- Side plate of a short suspension arm; two make a fork, 18.4 mm apart.
- Datum: the arm's pivot, x forward, z up.
- It joins a 34 mm aluminium hub at the pivot to an aluminium block that fills x 38–63, z −28 to 32.
- Damper eye: at (104.2, 66.4), 18 mm wide, M8 bolt. It pushes with up to 1,800 N on the pair at the end of its spring's stroke. Shocks on the damper's bump rubber come the same way.
- From the eye the damper runs back and up at 18°, and at 16 to 27° to the arm as that swings. From 31 mm on, its collar and spring are 39 mm across, wider than the fork's gap, and the plates must clear them.
- Ahead of the block is a slider, z −14 to 46, wider than the fork. Its rear face rests at x = 101 and may retreat to x = 88, where the plates must stop it.
- A 32 mm coil spring lies between block and slider, centred at z = 14, and needs a clear path.
- Open to mud and stones. 200 a year.

The spring fills the space ahead of the block, and the slider's top corner comes back under the damper's eye, so the plate has to go round both. It hooks over the top of the block and reaches forward to the eye above the spring, while a separate nose below ends at x = 88 and meets the slider.

Laser-cut 6 mm 6061-T6 suits such an outline. The plate is welded to hub and block, and its 8.2 mm eye hole is drilled with its partner afterwards.

The lever's narrowest place is a neck 17 mm deep. I keep it ahead of the block, away from the metal that welding softens. With 900 N on each plate and a lever of about 21 mm, bending is 19 N m / 289 mm³ = 66 MPa. Against some 240 MPa of yield, that leaves the neck room for bump shocks.

Under the neck, a throat of 9 mm radius clears the slider's top corner by 1.9 mm when it is fully back. Over the block the hook is nearly 23 mm deep, yet it is the weaker place. The lever there is about 39 mm, so bending is 35 N m / 520 mm³ = 67 MPa, and welding leaves this metal only some 115 MPa of yield. The hook would thus bend at about 3,000 N on the pair. What the bump rubber passes on in a hard knock isn't known, and must be measured on the first robot before more plates are cut.

CAD program (CadQuery, mm):

```python
"""Front arm plate. The damper's lever also bears the load of the arm's bump stop. It hooks over the block, and its throat clears the slider at full recoil.
Drawn in the robot's frame, with y up: the arm's pivot is at (227, 154)."""

import math
import cadquery as cq

PLAY = 0.2  # gap round the block in its slot
WELD_GAP = 0.2


def polar(centre, radius, angle):
    return centre[0] + radius * math.cos(math.radians(angle)), centre[1] + radius * math.sin(math.radians(angle))


def bearing_of(a, b):
    return math.degrees(math.atan2(b[1] - a[1], b[0] - a[0]))


FRONT = (227, 154)
DAMPER = 159
ARM_PLATE = 6
FRONT_ANCHOR = (180, 269.5)
FRONT_EYE = polar(FRONT_ANCHOR, DAMPER, -18)
EAR = 12
EYE_HOLE = 8.2
FRONT_HUB_D = 34
FRONT_RING = 23
FRONT_LEVER_Z = (184, 209)
FRONT_LEVER_CHIN, FRONT_LEVER_THROAT, FRONT_LEVER_BACK = 10, 9, 20  # its radii
BLOCK = (88, 60)
ARM_BLOCK_X, ARM_BLOCK_Z = (265, 290), 156
SLIDER_Z = 170
RECOIL_STOP = (315, 151)  # the corner of the arm plates' noses


def tangent(a, b):
    """The outward normal's angle, and both ends, of the line that runs anticlockwise from circle a to circle b (x, y, radius)."""
    normal = bearing_of(a, b) - math.degrees(math.acos((a[2] - b[2]) / math.dist(a[:2], b[:2])))
    return normal, polar(a, a[2], normal), polar(b, b[2], normal)


def band_round(circles):
    """The closed outline of a band that is laid anticlockwise round circles; a negative radius is a hollow, and 0 a corner."""
    runs = [tangent(a, b) for a, b in zip(circles, circles[1:] + circles[:1])]
    band = cq.Workplane("XY").moveTo(*runs[-1][2])
    for circle, before, after in zip(circles, runs[-1:] + runs, runs):
        if circle[2]:
            sweep = (after[0] - before[0]) % 360 - 360 * (circle[2] < 0)
            band = band.threePointArc(polar(circle, circle[2], before[0] + sweep / 2), after[1])
        band = band.lineTo(*after[2])
    return band.close()


(x0, x1), (nose, top), (under, over) = ARM_BLOCK_X, RECOIL_STOP, FRONT_LEVER_Z
low, high = ARM_BLOCK_Z - BLOCK[1] / 2, ARM_BLOCK_Z + BLOCK[1] / 2
chin, throat, back = FRONT_LEVER_CHIN, FRONT_LEVER_THROAT, FRONT_LEVER_BACK
outline = band_round([(*FRONT, FRONT_RING), (x1 - 9, 114, 3), (nose - 3, 114, 3), (nose - 3, top - 3, 3), (x1, top, 0), (x1, under, 0), (x1 + chin, under + chin, chin),
                      (nose + 5, SLIDER_Z + BLOCK[1] / 2 - 5, -throat), (*FRONT_EYE, EAR), (x1 - 1, over + back, -back), (x0 + 5, over - back, back)])

result = (
    outline.extrude(ARM_PLATE)
    .moveTo(x0, low - PLAY)
    .rect(x1 - x0 + PLAY, high - low + 2 * PLAY, centered=False)
    .cutBlind(ARM_PLATE)
    .moveTo(*FRONT)
    .circle((FRONT_HUB_D + WELD_GAP) / 2)
    .cutBlind(ARM_PLATE)
    .moveTo(*FRONT_EYE)
    .circle(EYE_HOLE / 2)
    .cutBlind(ARM_PLATE)
)
```
